Job: a passive link on the right of a small robot arm. It keeps the wrist at a fixed distance from the elbow while a driven link on the other side does the lifting.
- Elbow and wrist pins are M3 screws, 80 mm apart, and the link turns on both.
- At the elbow it runs between two flat plates whose faces are 3.1 mm apart with sheet of exactly 3 mm. The elbow screw and its lock nut set that gap at assembly.
- A parallel rod moves in the same layer. Its edge comes within 7 mm of the line through the pins.
- Load along the link: about 5 N, when the fingers are pressed on the floor with the shoulder servo stalled.
- The shoulder servo lifts it, so weight counts.
- Clean, dry and indoors; one a year.

With two pins and no drive, this link sees only push and pull. A straight bar is enough, laser-cut from 3 mm acrylic, which leaves 0.05 mm on each face in the 3.1 mm gap. Sheet sold as 3 mm can be 0.2 mm or more off, which is more than that play, so the gap is set to the link as cut: the elbow screw is run home, then eased back until the link just turns freely.

It turns on M3 screws, so I drill both pivots to 3.1 mm after cutting; a drilled bore is rounder and straighter than a lasered one. There is no bush, and the holes will wear in time.

The bar is 8 mm wide. At a pivot, (8 - 3.1) x 3 = 14.7 mm² carries 5 N, which is about 0.3 MPa. The width is there to leave some 2.5 mm of acrylic round the hole, not for the pull. The elbow end is enlarged to a 10 mm boss. Along the bar, 3 mm remain to the rod in the same layer at its closest.

CAD program (CadQuery, mm):

```python
"""Right forearm."""

import cadquery as cq

SHEET = 3  # acrylic, for the chassis and the arm
PIVOT_HOLE = 3.1  # drilled: a link turns on an M3 screw, which a nut keeps set, or else a locking patch in the tapped hole of the next plate
LINK = 80
BAR_W = 8
BOSS_D = 10


forearm = (
    cq.Workplane("XY")
    .center(LINK / 2, 0)
    .slot2D(LINK + BAR_W, BAR_W)
    .extrude(SHEET)
    .union(cq.Workplane("XY").circle(BOSS_D / 2).extrude(SHEET))
    .faces(">Z")
    .workplane(origin=(0, 0, 0))
    .pushPoints([(0, 0), (LINK, 0)])
    .hole(PIVOT_HOLE)
)

result = forearm
```
